A robot's upper body stands on this part and swings 120 degrees each way on two 35 x 47 x 7 mm bearings at heights 53 to 60 and 63 to 70 mm (heights from the desk, radii from the axis, x rearward). It carries a gear wheel (39.6 mm bore, 2.3 mm keyway at the front, top at 75, three screws at radius 33); a bearing retainer at 51.2 (three screws at radius 13.9; its rim at 51.8 presses a wave washer on the lower bearing's inner ring); a frame on four 6 mm bosses at x 20.2 and -23.8, y ±64.5, height 91.8, leaning 19 degrees rearward; and a dome of 108.4 mm inner radius whose 1.2 mm ribs, at 0, ±45, ±85 and ±110 degrees from the rear, end at 72.8, as do six more at ±130, ±148 and ±165 that only rest on this part. A 20 mm plug passes along the axis. Below are a fixed rim at 70, glide pads at radius 84.6 topping at 65.4, a well wall at radius 89, stops with faces 4 mm beyond the ±123 degree lines (radius 75 to 83.5, top 70) and a 12 mm clutch at radius 54 reaching 87.4, over a 20 mm pinion whose top is at 76. Loads: 100 N down, 0.6 N m from the drive, a child's twist at the stops; 60,000 a year.

Hub, drum, skirt and flange come as one PC-ABS moulding, so nothing between the bearings and the frame's seats can work loose. The drum's floor is 2.4 mm thick with its underside at 88 mm, 0.6 mm over the clutch.

A moulded journal isn't round enough for a bearing, so the hub is 34.7 mm and carries eight beads per ring. The upper beads measure 35.1 mm and grip; the lower ones, 34.98 mm, let that ring slide for preload. Inside, the three screw bosses still leave 22 mm for the plug.

The skirt, 87 mm in radius, ends 0.4 mm above the pads, so that they take hard tilts. The flange clears the rim by 0.8 mm and the dome by 0.25 mm; a 0.7 mm flat at its front hides the gate. Pairs of forks on it key seven of the dome's ribs; the six toward the front just rest on it. Gussets tie the tall hub to the drum. The stop lug, a hollow box 8 mm wide, sees 0.6 / 0.08 = 7.5 N from the drive; a child's twist against the stop can be harder and must be tested.

The part in CadQuery (millimetres):

```python
"""Turntable."""

import math
import cadquery as cq

WALL = 2.4
CORNER = WALL / 2  # the radius inside a corner where two walls meet
DRAFT = 0.7
LEAN = math.tan(math.radians(DRAFT))
FAR = 200
BOSS = 6.0
PILOT = 2.3
BOWL_TOP = 67
RING_H = 3
GAP = 0.8
DOME_Z = BOWL_TOP + RING_H + GAP
DOME_RIBS = (0, 45, 85, 110, -45, -85, -110)
DOME_RIB_R = 105
FACE_TILT = 19
FRAME_FOOT = 97
FRAME_SCREW_PITCH = (44, 129)
FOOT_BOSS = 5.5
SKIRT_R = 87
BEARING_BORE = 35
BEARING_W = 7
LOW_BEARING, HIGH_BEARING = 53, 63
SEAT_RELIEF, CRUSH, SLIP = 0.15, 0.05, 0.01  # a side: the rings bear on beads only, never on the wall behind them
WAVE_GAP = 1.2
WAVE_Z = LOW_BEARING - WAVE_GAP
HUB_END, HUB_TOP, HUB_SCREW_R, HUB_BOSS_H = WAVE_Z - 0.6, 110, 13.9, 10
DRUM_UNDER, DRUM_TOP = 88, 88 + WALL
FLANGE_R, FLANGE_TOP, GATE_FLAT = 108.15, DOME_Z + 2, 0.7
SKIRT_Z = 65.8
LUG_W = 8
GEAR_MODULE = 1
PINION_TEETH = 18
WHEEL_TEETH = 90
CENTRES = GEAR_MODULE * (PINION_TEETH + WHEEL_TEETH) / 2
SPIGOT_RELIEF = 0.3
WHEEL_Z, WHEEL_W, WHEEL_BORE, WHEEL_SCREW_R = 69, 6, 39.6, 33


def turned(*profile):
    """A body of revolution about z, from (radius, height) corners."""
    return cq.Workplane("XZ").polyline(profile).close().revolve(360, (0, 0, 0), (0, 1, 0))


def post(d, root, tip):
    """A drafted boss, d across at its tip."""
    return turned((0, root), (d / 2 + LEAN * abs(tip - root), root), (d / 2, tip), (0, tip))


def bore(d, mouth, end, narrowing=0.0):
    """A cored hole with a lead-in at its mouth."""
    way = math.copysign(0.4, end - mouth)
    return turned((0, mouth), (d / 2 + 0.3, mouth), (d / 2, mouth + way), (d / 2 - narrowing, end), (0, end))


def pilot(d, mouth, end):
    """A drafted hole for a thread-forming screw, d across at the middle of the thread."""
    return bore(d + 0.08, mouth, end, 0.01 * abs(end - mouth))


def copies(places, body):
    """A body repeated at each place on a workplane's stack."""
    return places.eachpoint(lambda loc: body.val().moved(loc))


def beads(crest, root, tip, side, start=0):
    """Eight straight beads with a lead-in, on a relieved seat; their crests bear on a ring. side 1 in a bore, -1 on a journal."""
    bead = turned((0, root), (0.8, root), (0.8, tip - math.copysign(0.8, tip - root)), (0.4, tip), (0, tip))
    return copies(cq.Workplane().polarArray(crest + side * 0.8, start, 360, 8), bead)


def slab(w, h, root, tip, draft=DRAFT):
    """A block, w by h at its root, that narrows toward its tip."""
    base = cq.Plane((0, 0, root), (1, 0, 0), (0, 0, tip - root))
    return cq.Workplane(base).rect(w, h).extrude(abs(tip - root), taper=draft)


def rib(x0, x1, t, root, tip):
    """A drafted blade along x, t thick at its tip."""
    grow = 2 * LEAN * abs(tip - root)
    return slab(abs(x1 - x0) + grow, t + grow, root, tip).translate(((x0 + x1) / 2, 0, 0))


def across(outline):
    """An outline in (x, z), drawn out along y."""
    return cq.Workplane("XZ").polyline(outline).close().extrude(FAR, both=True)


def nearest(*spots):
    """Selects the corners of a section at these spots."""
    selector = cq.selectors.NearestToPointSelector(spots[0])
    for spot in spots[1:]:
        selector = selector + cq.selectors.NearestToPointSelector(spot)
    return selector


def turn_about_z(angle):
    return cq.Location((0, 0, 0), (0, 0, 1), angle)


def corners(pitch):
    return [(i * pitch[0] / 2, j * pitch[1] / 2) for i in (-1, 1) for j in (-1, 1)]


def frame_feet():
    """Where the frame's four bosses meet the turntable; they lean 19 degrees rearward."""
    tilt = math.radians(FACE_TILT)
    up = cq.Vector(math.sin(tilt), 0, math.cos(tilt))
    return [cq.Plane(cq.Vector(x, y, FRAME_FOOT) - up * FOOT_BOSS, (0, 1, 0), up) for x, y in corners(FRAME_SCREW_PITCH)]


def below(foot, depth):
    """The space under a leaning foot, from this depth down."""
    return cq.Workplane(foot).workplane(offset=-20).circle(15).extrude(20 - depth)


def screw_wells():
    """Pockets under the drum, whose leaning floors take the heads of the frame's screws."""
    return [
        post(7.6, DRUM_UNDER - 2, FRAME_FOOT).translate((foot.origin.x - 1.1, foot.origin.y, 0)).intersect(below(foot, WALL))
        for foot in frame_feet()
    ]


hub, shoulder = BEARING_BORE / 2 - SEAT_RELIEF, HIGH_BEARING + BEARING_W  # journal of bearings 6807
spigot, web = WHEEL_BORE / 2 - SPIGOT_RELIEF, WHEEL_Z + WHEEL_W

outline = [
    (FLANGE_R, DOME_Z), (FLANGE_R - 0.05, FLANGE_TOP - 0.5), (FLANGE_R - 0.55, FLANGE_TOP), (SKIRT_R, FLANGE_TOP),
    (SKIRT_R - 0.3, DRUM_TOP - 2), (SKIRT_R - 2.3, DRUM_TOP), (spigot + 0.2, DRUM_TOP), (spigot - 0.05, HUB_TOP), (hub + 1, HUB_TOP),
    (hub + 0.3, HUB_TOP - 1), (hub - 0.2, shoulder + 3.5), (hub - 2, shoulder + 1), (hub - 2.25, HUB_END), (hub - 0.5, HUB_END),
    (hub - 0.2, HUB_END + 0.3), (hub, shoulder), (spigot - 0.3, shoulder), (spigot, web - 2.5), (spigot, web), (spigot + 0.2, DRUM_UNDER),
    (SKIRT_R - 3.6, DRUM_UNDER), (SKIRT_R - 2.6, DRUM_UNDER - 1), (SKIRT_R - 2.2, SKIRT_Z), (SKIRT_R - 0.1, SKIRT_Z), (SKIRT_R, DOME_Z),
]
section = (
    cq.Sketch()
    .face(cq.Wire.makePolygon([cq.Vector(r, z, 0) for r, z in outline], close=True))
    .vertices(nearest((SKIRT_R, FLANGE_TOP, 0), (spigot, DRUM_TOP, 0), (spigot, DRUM_UNDER, 0)))
    .fillet(CORNER)
    .reset()
    .vertices(nearest((SKIRT_R, DOME_Z, 0)))
    .fillet(CORNER / 2)
    .reset()
)
table = cq.Workplane("XZ").placeSketch(section).revolve(360, (0, 0, 0), (0, 1, 0))

# the gate's vestige stands on this flat, clear of the dome
table = table.cut(cq.Workplane("YZ", origin=(GATE_FLAT - FLANGE_R, 0, 0)).rect(FAR, FAR).extrude(-FAR))

table = (
    table
    .union(beads(BEARING_BORE / 2 - SLIP, shoulder + 0.5, LOW_BEARING, -1, 15))  # the lower ring slides on these as the wave washer pushes it
    .union(beads(BEARING_BORE / 2 + CRUSH, shoulder + 0.5, shoulder - 4.5, -1, 37.5))  # these grip the upper ring, after the teeth have met
    .union(beads(WHEEL_BORE / 2 + CRUSH, DRUM_UNDER + 1, web - 2.9, -1, 22.5))  # these centre the gear wheel
)

hub_screws = cq.Workplane().polarArray(HUB_SCREW_R, 0, 360, 3)
table = table.union(copies(hub_screws, post(BOSS - 0.4, HUB_END, HUB_END + HUB_BOSS_H)))
table = table.cut(copies(hub_screws, pilot(PILOT, HUB_END, HUB_END + HUB_BOSS_H + 1)))

# ribs under the drum, inside the clutch's circle
spokes = cq.Workplane().pushPoints([turn_about_z(60 * k) for k in range(6)])
table = table.union(copies(spokes, rib(spigot - 0.5, CENTRES - 8, 1.2, DRUM_UNDER + 1, web + 2.5)))

wheel_screws = cq.Workplane().polarArray(WHEEL_SCREW_R, 0, 360, 3)
table = table.union(copies(wheel_screws, post(BOSS, DRUM_UNDER + 1, web)))
table = table.cut(copies(wheel_screws, pilot(PILOT, web, DRUM_UNDER)))

# key for the gear wheel
table = table.union(rib(spigot - 1, spigot + 2, 2, DRUM_UNDER + 1, web - 2.5).rotate((0, 0, 0), (0, 0, 1), 180))

# the stop lug is a hollow box
table = table.union(rib(76, SKIRT_R - 1.5, LUG_W, DRUM_UNDER + 1, SKIRT_Z + 0.4))
hollow = cq.Sketch().rect(6, LUG_W - 3.8).vertices().fillet(0.8).reset()
table = table.cut(
    cq.Workplane("XY", origin=(81.1, 0, SKIRT_Z)).placeSketch(hollow).extrude(DRUM_UNDER - SKIRT_Z, taper=DRAFT)
)

# gussets; the short ones end on the frame's seats
slope = across([(0, DRUM_UNDER), (0, HUB_TOP - 1), (spigot + 1, HUB_TOP - 1), (52, FRAME_FOOT - 0.6), (68, FRAME_FOOT - 0.6),
                (SKIRT_R, DRUM_TOP + 2), (SKIRT_R, DRUM_UNDER)])
for turns, reach in (((0, 36, 144, 180, -36, -144), SKIRT_R - 3), ((72, 110, -72, -110), 63.5)):
    gusset = rib(spigot - 0.8, reach, 1.2, DRUM_TOP - 1, HUB_TOP).intersect(slope)
    table = table.union(copies(cq.Workplane().pushPoints([turn_about_z(turn) for turn in turns]), gusset))

# forks key the dome
forks = cq.Workplane().pushPoints(
    [turn_about_z(turn) * cq.Location((DOME_RIB_R + 0.9, y, 0)) for turn in DOME_RIBS for y in (-2.1, 2.1)]
)
table = table.union(copies(forks, slab(4, 2.5, FLANGE_TOP - 0.6, FLANGE_TOP + 4, 4)))

for foot in frame_feet():  # leaning seats for the frame
    x, y = foot.origin.x - 0.4, foot.origin.y
    table = table.union(post(12, DRUM_TOP - 1, FRAME_FOOT).translate((x, y, 0)).intersect(below(foot, 0)))
    table = table.cut(
        cq.Workplane("XY", origin=(x, y, DRUM_UNDER - 1)).slot2D(4, 3.1).extrude(FRAME_FOOT - DRUM_UNDER + 1)
    )
for well in screw_wells():
    table = table.cut(well)

result = table
```
